On a drone's rotor, two folding blades stand on a metal bar on top of the motor; this part fits round the bar, turns with it at up to 7,500 rpm, and stops each blade when it has folded 90° to either side. From the motor's top face the bar is 1.9 mm high, 7.4 mm wide and 26.4 mm long with round ends; the blades' pivots stand 9.5 mm from the shaft, each blade is 3 mm thick at its root, with its underside level with the bar's top, and its neck is 9.2 mm wide. A cover plate bears on this part 5.2 mm above the motor's face, pivot screws in the bar take the blades' pull, and the motor is 32.5 mm across; 12,000 a year, outdoors.

Since the screws take the blades' pull, this part only locates and stops, and a light moulding is enough. PA6-GF30 stands the knocks of folding blades.

The base is a plate 1.9 mm thick, as high as the bar, so the blades lie flat on both. A slot with 0.12 mm of play a side fits the bar and makes the hub turn with it. The outline is about 30 × 19 mm, inside the motor's edge, and leaves 1.7 mm of wall beyond the slot's ends.

Two lugs rise 3.3 mm from the plate, 5.8 mm to each side of the middle. Folded by 90°, the two blade necks leave 2 × (9.5 - 4.6) = 9.8 mm between them; the lugs are 9.74 mm long, so each end stops a blade. The same lugs hold the cover plate above the blades, which keeps it from pinching them.

All faces draw upward or downward, with 0.6° on the lugs: a mould without slides.

The model, in FreeCAD:

```python
"""Propeller hub. Heights count from the lower edge of the motor's turning bell, so the motor's top face, on which the hub lies, is at z = 15.3; the shaft is the z axis."""

import math

import FreeCAD as App
import Part
from FreeCAD import Vector

BELL_TOP = 15.3
BELL_BAR = (7.4, 17.2)  # width and top of the bar that drives the hub and seats the blade screws right under the blades
PIVOT_X = 9.5
NECK = 4.6
EYE_T = 3
BLADE_Z = 18.7
HUB_PLATE_Z = 20.5
PROP_HUB = [(-15, -6.5, 5), (0, -10.5, 6), (15, -6.5, 5), (15, 6.5, 5), (0, 10.5, 6), (-15, 6.5, 5)]


def legs_of(corners, z):
    """For each corner: its point, the ways to its neighbours, and how far its rounding reaches along them."""
    points = [Vector(u, v, z) for u, v, reach in corners]
    for k, point in enumerate(points):
        back, on = points[k - 1] - point, points[(k + 1) % len(points)] - point
        reach = min(corners[k][2], 0.48 * back.Length, 0.48 * on.Length)
        yield point, back.normalize(), on.normalize(), reach


def outline(corners, z):
    """A closed wire through corners (u, v, reach), each rounded by an arc that reaches so far along both sides."""
    arcs, ends = [], []
    for point, back, on, reach in legs_of(corners, z):
        start, end = point + back * reach, point + on * reach
        ends.append((start, end))
        middle = (start + end) * 0.5
        share = (back - on).Length / 2
        arcs.append(Part.Arc(start, middle + (point - middle) * (share / (1 + share)), end).toShape())
    lines = [Part.makeLine(a[1], b[0]) for a, b in zip(ends, [*ends[1:], ends[0]])]
    return Part.Wire([edge for two in zip(arcs, lines) for edge in two])


def rounded_rectangle(y, length, width, radius, z):
    """A closed wire around (0, y), with rounded corners."""
    u, v = length / 2, width / 2
    return outline([(-u, y - v, radius), (u, y - v, radius), (u, y + v, radius), (-u, y + v, radius)], z)


def slot(length, width, z):
    """A face with round ends, whose centres lie length apart along x."""
    u, r = length / 2, width / 2
    return Part.Face(Part.Wire([
        Part.makeLine(Vector(-u, -r, z), Vector(u, -r, z)),
        Part.Arc(Vector(u, -r, z), Vector(u + r, 0, z), Vector(u, r, z)).toShape(),
        Part.makeLine(Vector(u, r, z), Vector(-u, r, z)),
        Part.Arc(Vector(-u, r, z), Vector(-u - r, 0, z), Vector(-u, -r, z)).toShape(),
    ]))


plate = BLADE_Z - EYE_T / 2
up = Vector(0, 0, plate - BELL_TOP)
hub = Part.Face(outline(PROP_HUB, BELL_TOP)).extrude(up)

# stops of the folded blades
length = 2 * (PIVOT_X - NECK) - 0.06
inset = (HUB_PLATE_Z - plate) * math.tan(math.radians(0.6))
stops = []
for y in (-5.8, 5.8):
    low = rounded_rectangle(y, length, 2.4, 0.6, plate)
    high = rounded_rectangle(y, length - 2 * inset, 2.4 - 2 * inset, 0.6 - inset, HUB_PLATE_Z)
    stops.append(Part.makeLoft([low, high], True, True))
hub = hub.multiFuse(stops)

hub = hub.cut(slot(2 * PIVOT_X, BELL_BAR[0] + 0.24, BELL_TOP).extrude(up))

result = hub.removeSplitter()
Part.show(result)
```
